Design the rear end of a servo motor's housing, 40,000 a year, sealed to IP67, which carries the rear bearing, the power receptacle and the encoder. Measured from the mounting face along the axis, it meets the frame at z = 81.5 mm in a bore of about 122, with four M6 × 25 screws at (59.5, 33.5) and its quarter turns; it supports a floating 47 × 14 bearing at z = 92 to 106 under 498 N, with a 2 mm high spring washer behind, and lets an 18 mm shaft through to the encoder's face at z = 117, which needs a 46 mm register, three M3 on a 62 circle at 90, 210 and 315°, a 3 mm dowel at (31, 0), four M3 at (41, -23.5) and its quarter turns, and an unbroken flat ring on which the encoder's O-ring, 80 mm inside and 1.5 thick, can seal. The receptacle, 35 square with M3 at 27 pitch, sits 81.5 above the axis at z = 99; potted coil ends fill radius 56 up to z = 92, leads and an M4 earth screw need room behind them, and all but the receptacle and its seat stays within 130 mm square.

One A380 die casting can carry all these faces, with a slide for the well under the receptacle. The fits are turned afterwards.

- **Joint to the frame:** a 122 js6 spigot with an O-ring groove. The four ears end at z = 92, so an M6 × 25 with its washer reaches 13.8 mm into the frame.
- **Bearing seat:** 47 H6, so that the ring can slide. An O-ring groove at its middle centres the ring and stops creep. The floor at z = 108 leaves the washer its 2 mm.
- **Body:** a cone with about 4 mm of wall round the coil ends. Eleven fins stand on each of three sides, and three beside the power box.
- **Encoder face:** cored out round the 46 mm register, except for lands at the dowel and three screws.
- **Shaft hole:** 19 mm, 0.5 mm clear all round.

The model, in CadQuery:

```python
"""Rear bracket."""

import math
import cadquery as cq

TAPS = {"earth": (4, 0.7, 10.4, 12), "bracket": (3, 0.5, 6.5, 8)}
SQUARE = 130
FRAME_REAR = 81.5
BARREL_R = 63
RAIL_IN = 27.5
RAIL_OUT = 38.5
LEDGE_IN, LEDGE_TOP = 25, 60.5
BOLT_AT = (59.5, 33.5)
BOLT_HOLE = 6.6
STOCK = 0.5
DRAFT = 1.5
CORE_DRAFT = 3
REAR_REGISTER = 122
SPIGOT_L = 4.5
GROOVE_W = 2
GROOVE_DEEP = 1.15
GROOVE_AT = 1.2
PLATE_END, EAR_END, CONE_END, PAD_END = 86, 92, 114, 117
CONE_FRONT_R, CONE_REAR_R, CONE_EDGE, BAR_W, PAD_BLEND, BOX_BLEND = 62, 59, 1.5, 47, 1, 1.5
FINS, FIN_PITCH, FIN_FIRST, FIN_T, FIN_TIP_R, FIN_ROOT = 11, 6.1, 24.5, 3.7, 64.7, 0.8
POWER_AT = 99
POWER_BOX = 35
POWER_SEAT = 81.5
POWER_SCREWS = 27
POWER_BORE, POWER_WINDOW, POWER_FLOOR, WELL_AHEAD = 29, 26.8, 52, 0.8
REAR_WALL, REAR_BOSS_R, REAR_FLOOR, SHAFT_HOLE = 110.5, 27.5, 108, 19
EARTH_AT, EARTH_SEAT = (-22, 37), 99
BASE_D = 85
LUG_OUT = 44.5
LUG_FAR = 27
LUG_NEAR = 13
LUG_SCREW = (41, -23.5)
BASE_REGISTER = 46
BASE_PCD = 62
BASE_SCREW_ANGLES = (90, 210, 315)
PAD_RECESS = (26.5, 35)
BASE_PIN_D = 3
BASE_PIN_SUNK = 5
REAR_BEARING, REAR_BEARING_AT = (20, 47, 14), 92  # 6204
PIN_GRIP = 0.01
HALF = SQUARE / 2
REAR_BEARING_MID = REAR_BEARING_AT + REAR_BEARING[2] / 2
BRACKET_PARTING = FRAME_REAR - STOCK
POWER_PLANE = cq.Plane(origin=(0, POWER_SEAT, POWER_AT), xDir=(1, 0, 0), normal=(0, 1, 0))


def polar(radius, angle):
    return radius * math.cos(math.radians(angle)), radius * math.sin(math.radians(angle))


def spun(point, angle):
    return polar(math.hypot(*point), math.degrees(math.atan2(point[1], point[0])) + angle)


def lean(height, angle):
    return height * math.tan(math.radians(angle))


def square(pitch):
    return [(x * pitch / 2, y * pitch / 2) for x, y in ((1, 1), (-1, 1), (-1, -1), (1, -1))]


BOLTS = [spun(BOLT_AT, 90 * k) for k in range(4)]
LUG_SCREWS = [spun(LUG_SCREW, 90 * k) for k in range(4)]
BASE_SCREWS, BASE_PIN_AT = [polar(BASE_PCD / 2, angle) for angle in BASE_SCREW_ANGLES], (BASE_PCD / 2, 0)


def outline(corners):
    """A face from corners (x, y), or (x, y, radius) where they are rounded."""
    face = cq.Sketch().polygon([corner[:2] for corner in [*corners, corners[0]]])
    for x, y, radius in (corner for corner in corners if len(corner) == 3):
        face = face.reset().vertices(cq.selectors.NearestToPointSelector((x, y, 0))).fillet(radius)
    return face.reset()


def turned(corners, plane="XZ", origin=(0, 0, 0)):
    """A body from the corners (radius, height) of its half section, revolved about the plane's y."""
    return cq.Workplane(plane, origin=origin).placeSketch(outline(corners)).revolve(360, (0, 0, 0), (0, 1, 0))


def level(z):
    return cq.Workplane("XY", origin=(0, 0, z))


def under(z):
    """The plane at z, looking toward the shaft's tip. Its y runs the other way."""
    return cq.Workplane(cq.Plane(origin=(0, 0, z), xDir=(1, 0, 0), normal=(0, 0, -1)))


def flipped(points):
    return [(x, -y) for x, y in points]


def around(body, angles):
    """Copies of the body, turned about the shaft."""
    return cq.Workplane("XY").newObject([body.rotate((0, 0, 0), (0, 0, 1), angle).val() for angle in angles])


def tapped_holes(places, diameter, pitch, thread, drilled):
    """The room of blind tapped holes under the places, with the points of their drill."""
    core = (diameter - pitch) / 2
    hole = turned([(0, 0), (diameter / 2, 0), (diameter / 2, -thread), (core, -thread), (core, -drilled), (0, -drilled - lean(core, 20))]).val()
    return places.eachpoint(lambda location: hole.moved(location), True)


def smooth_wire(arcs, z, inset=0):
    """A closed wire of arcs (x, y, radius, first angle, last angle) and the lines between them.
    Arcs that run clockwise are hollow, and grow with the inset."""
    path = []
    for x, y, radius, first, last in arcs:
        radius -= math.copysign(inset, last - first)
        spokes = [polar(radius, angle) for angle in (first, (first + last) / 2, last)]
        path.append([cq.Vector(x + dx, y + dy, z) for dx, dy in spokes])
    edges = []
    for before, points in zip([path[-1], *path], path):
        if (points[0] - before[-1]).Length > 1e-6:
            edges.append(cq.Edge.makeLine(before[-1], points[0]))
        edges.append(cq.Edge.makeThreePointArc(*points))
    return cq.Wire.assembleEdges(edges)


def four_times(arcs):
    return [(*spun((x, y), 90 * k), radius, first + 90 * k, last + 90 * k) for k in range(4) for x, y, radius, first, last in arcs]


def rail_arcs():
    """The rounded corners of a rail with the ledge beside it."""
    return [
        (LEDGE_TOP - 0.8, LEDGE_IN + 0.8, 0.8, -90, 0),
        (LEDGE_TOP + 0.5, RAIL_IN - 0.5, 0.5, 180, 90),
        (HALF - 0.6, RAIL_IN + 0.6, 0.6, -90, 0),
        (HALF - 0.6, RAIL_OUT - 0.6, 0.6, 0, 90),
    ]


def ear_outline():
    """One rail, reaching into the cone."""
    return [(46, LEDGE_IN + 1, 1, 180, 270), *rail_arcs(), (46, RAIL_OUT - 1, 1, 90, 180)]


def housing_outline():
    """The barrel with its eight rails."""
    root = BARREL_R + 1
    near = math.degrees(math.asin((LEDGE_IN - 1) / root))
    far = math.degrees(math.asin((RAIL_OUT + 1) / root))
    rail = [(*polar(root, near), 1, near + 180, 90), *rail_arcs(), (*polar(root, far), 1, 270, far + 180)]
    mirrored = [(y, x, radius, 90 - last, 90 - first) for x, y, radius, first, last in reversed(rail)]
    return four_times([(0, 0, BARREL_R, -near, near), *rail, (0, 0, BARREL_R, far, 90 - far), *mirrored])


def lugged_outline():
    """The ring with four lugs, on the rear bracket, the encoder base and the cover."""
    root = BASE_D / 2 + 1.5
    far = -math.degrees(math.asin((LUG_FAR + 1.5) / root))
    near = 45 - math.degrees(math.acos(((LUG_OUT - LUG_NEAR) / math.sqrt(2) + 1.5) / root))
    return four_times([
        (*polar(root, far), 1.5, far + 180, 90),
        (LUG_OUT - 1.5, -LUG_FAR + 1.5, 1.5, -90, 0),
        (LUG_OUT - 1.5, -LUG_NEAR - lean(1.5, 22.5), 1.5, 0, 45),
        (*polar(root, near), 1.5, 225, near + 180),
        (0, 0, BASE_D / 2, near, far + 90),
    ])


def drafted(arcs, start, end):
    """The section at z = start, drawn out to z = end with draft."""
    wires = [smooth_wire(arcs, start), smooth_wire(arcs, end, lean(end - start, DRAFT))]
    return cq.Workplane(obj=cq.Solid.makeLoft(wires, True))


def spigot_corners(face, way, register):
    """A spigot from its root to its tip, with the O-ring's groove and a lead-in."""
    r = register / 2
    floor = r - GROOVE_DEEP
    steps = [(r, 0), (r, GROOVE_AT), (floor, GROOVE_AT), (floor, GROOVE_AT + GROOVE_W), (r, GROOVE_AT + GROOVE_W), (r, SPIGOT_L - 0.5), (r - 0.5, SPIGOT_L)]
    return [(radius, face + way * height) for radius, height in steps]


def rear_bracket_room():
    """The room for the coil ends and leads, round the rear bearing's boss"""
    tip, boss, seat = FRAME_REAR - SPIGOT_L - STOCK, REAR_BEARING_AT - 1, REAR_BEARING[1] / 2 - STOCK
    return turned([(0, tip), (57.4, tip), (57, 91.5), (55.2, REAR_WALL, 3), (REAR_BOSS_R + 0.8, REAR_WALL, 2), (REAR_BOSS_R, boss, 1), (seat, boss), (seat - 0.6, REAR_FLOOR - STOCK, 1),
                   (19, REAR_FLOOR - STOCK), (18.5, REAR_WALL, 1), (SHAFT_HOLE / 2 - STOCK, REAR_WALL), (SHAFT_HOLE / 2 - STOCK - 0.3, CONE_END), (0, CONE_END)])


def power_well():
    """The well under the power receptacle and its window into the motor"""
    top = POWER_SEAT + 3
    return turned([(0, top), (POWER_BORE / 2, top), (POWER_WINDOW / 2, POWER_FLOOR, 1), (0, POWER_FLOOR)], "XY", (0, 0, POWER_AT - WELL_AHEAD))


def rear_fins():
    """Parallel fins on each side; on top, the power box leaves room for three."""
    middles = [(math.sqrt(FIN_TIP_R ** 2 - y ** 2) - 6, y) for y in (FIN_FIRST - k * FIN_PITCH for k in range(FINS))]
    section = level(BRACKET_PARTING)
    for side in range(4):
        points = [spun(middle, 90 * side) for middle in (middles[-3:] if side == 1 else middles)]
        section = section.pushPoints(points).slot2D(12, FIN_T, 90 * side)
    fins = section.extrude(CONE_END - BRACKET_PARTING, taper=DRAFT)
    return fins.intersect(turned([(45, BRACKET_PARTING), (FIN_TIP_R + 1, BRACKET_PARTING), (FIN_TIP_R, CONE_END, 2), (45, CONE_END)]))


def power_box():
    """It overhangs the cone at the rear."""
    end = POWER_AT + POWER_BOX / 2
    box = (
        level(BRACKET_PARTING)
        .pushPoints([(0, POWER_SEAT + STOCK + 0.6 - 34 / 2)])
        .rect(POWER_BOX + 1, 34)
        .extrude(end - BRACKET_PARTING, taper=1)
        .faces(">Z").edges("|Y").fillet(1.5)
    )
    overhang = (
        cq.Workplane("YZ")
        .polyline([(40, CONE_END - 1), (CONE_REAR_R - 1, CONE_END - 1), (CONE_REAR_R + 3.5, end + 0.5), (40, end + 0.5)])
        .close()
        .extrude(POWER_BOX, both=True)
    )
    return box.cut(overhang)


def encoder_pad():
    """It is blended into the cone's end."""
    top, (near, far) = PAD_END + STOCK, PAD_RECESS
    pad = level(CONE_END - 1).circle(CONE_REAR_R - 3.5).extrude(1).union(drafted(lugged_outline(), CONE_END, top))
    foot = pad.faces("|Z").faces("<Z[1]").val().innerWires()[0]
    pad = pad.newObject(foot.Edges()).fillet(PAD_BLEND)
    # Cored out round its register, but for the lands of the base's screws and dowel
    pad = pad.cut(turned([(0, CONE_END), (BASE_REGISTER / 2 - STOCK - 0.3, CONE_END), (BASE_REGISTER / 2 - STOCK, top), (0, top)]))
    pad = pad.cut(turned([(near, top), (near + 0.3, CONE_END, 0.8), (far - 0.3, CONE_END, 0.8), (far, top)]))
    land = (
        level(CONE_END - 0.5)
        .pushPoints([((near + far) / 2, 0)])
        .rect(far - near + 2, 6.5)
        .extrude(top - CONE_END + 0.5, taper=CORE_DRAFT)
    )
    return pad.union(around(land, (0, *BASE_SCREW_ANGLES)))


def roots_on_cone(body, front, rear):
    """The long edges in which fins or a box meet the cone through two points (radius, z)."""
    def off_cone(point):
        return math.hypot(point.x, point.y) - front[0] - (rear[0] - front[0]) * (point.z - front[1]) / (rear[1] - front[1])
    return body.edges().filter(lambda edge: edge.geomType() != "LINE" and edge.BoundingBox().zlen > 20 and abs(off_cone(edge.positionAt(0.5))) < 0.01)


def rear_bracket_casting():
    face, tip = BRACKET_PARTING, FRAME_REAR - SPIGOT_L - STOCK
    cone = [(CONE_FRONT_R, face), (CONE_REAR_R, CONE_END)]
    # Cone, with the fins and the power box blended into it
    casting = turned([(0, face), cone[0], (*cone[1], CONE_EDGE), (0, CONE_END)]).union(rear_fins())
    casting = roots_on_cone(casting, *cone).fillet(FIN_ROOT)
    casting = casting.union(power_box())
    casting = (
        roots_on_cone(casting, *cone)
        .filter(lambda edge: -POWER_BOX / 2 - 1 < edge.Center().x < 0 < edge.Center().y)  # on the side without fins
        .fillet(BOX_BLEND)
    )
    # Plate with its two side bars and four ears, spigot, and the encoder's pad
    bars = cq.Sketch().push([(HALF - 5, 0), (5 - HALF, 0)]).rect(10, BAR_W).reset().vertices().fillet(0.6).reset()
    casting = (
        casting
        .union(drafted(housing_outline(), face, PLATE_END))
        .union(around(drafted(ear_outline(), face, EAR_END), (0, 90, 180, 270)))
        .union(level(face).placeSketch(bars).extrude(PLATE_END - face, taper=DRAFT))
        .union(turned([(0, tip), (REAR_REGISTER / 2 + STOCK, tip), (REAR_REGISTER / 2 + STOCK + 0.2, face), (0, face)]))
        .union(encoder_pad())
    )
    # Inside
    ribs = under(REAR_WALL + 1).polarArray(41.5, 30, 360, 4).rect(31, 3.6).extrude(7.5, taper=CORE_DRAFT)
    bosses = under(REAR_WALL + 1).pushPoints(flipped([*LUG_SCREWS, *BASE_SCREWS, BASE_PIN_AT])).circle(4).extrude(5, taper=CORE_DRAFT)
    earth = under(REAR_WALL + 1).pushPoints(flipped([EARTH_AT])).circle(9.5 / 2).extrude(REAR_WALL + 1 - EARTH_SEAT, taper=CORE_DRAFT)
    return casting.cut(rear_bracket_room()).union(ribs).union(bosses).union(earth).cut(power_well())


def bracket_bore_cut():
    """The seat in which the 6204 bearing floats"""
    seat, mouth = REAR_BEARING[1] / 2, REAR_BEARING_AT - 1
    return [(seat + 0.6, mouth - 0.4), (seat, mouth + 0.8), (seat, REAR_FLOOR), (18, REAR_FLOOR)]


def bearing_ring_groove():
    """An O-ring centres the floating ring and keeps it from creeping"""
    return REAR_BEARING[1] / 2 + GROOVE_DEEP, (REAR_BEARING_MID - GROOVE_W / 2, REAR_BEARING_MID + GROOVE_W / 2)


def bracket_pad_cut():
    """The encoder base's register"""
    return [(BASE_REGISTER / 2 + 0.5, PAD_END), (BASE_REGISTER / 2, PAD_END - 0.5), (BASE_REGISTER / 2, CONE_END + 0.3), (BASE_REGISTER / 2 - 2, CONE_END + 0.3)]


tip, (floor, sides) = FRAME_REAR - SPIGOT_L, bearing_ring_groove()
bracket = (
    rear_bracket_casting()
    .cut(turned([(90, FRAME_REAR), *spigot_corners(FRAME_REAR, -1, REAR_REGISTER), (REAR_BEARING[1] / 2 + 0.6, tip), *bracket_bore_cut(), (0, REAR_FLOOR), (0, 70), (90, 70)]))
    .cut(turned([(55, 120), (55, PAD_END), *bracket_pad_cut(), (SHAFT_HOLE / 2, CONE_END + 0.3), (SHAFT_HOLE / 2, REAR_FLOOR), (0, REAR_FLOOR), (0, 120)]))
    .cut(level(sides[0]).circle(floor).extrude(GROOVE_W))
    .cut(cq.Workplane(POWER_PLANE).rect(POWER_BOX + 10, POWER_BOX + 10).extrude(3))
    .cut(level(0).pushPoints(BOLTS).circle(BOLT_HOLE / 2).extrude(SQUARE))
    .cut(tapped_holes(level(PAD_END).pushPoints([*LUG_SCREWS, *BASE_SCREWS]), *TAPS["bracket"]))
    .cut(level(PAD_END).pushPoints([BASE_PIN_AT]).circle((BASE_PIN_D - PIN_GRIP) / 2).extrude(-BASE_PIN_SUNK - 0.5))
    .cut(tapped_holes(cq.Workplane(POWER_PLANE).pushPoints(square(POWER_SCREWS)), *TAPS["bracket"]))
    .cut(tapped_holes(under(EARTH_SEAT).pushPoints(flipped([EARTH_AT])), *TAPS["earth"]))
)

result = bracket
```
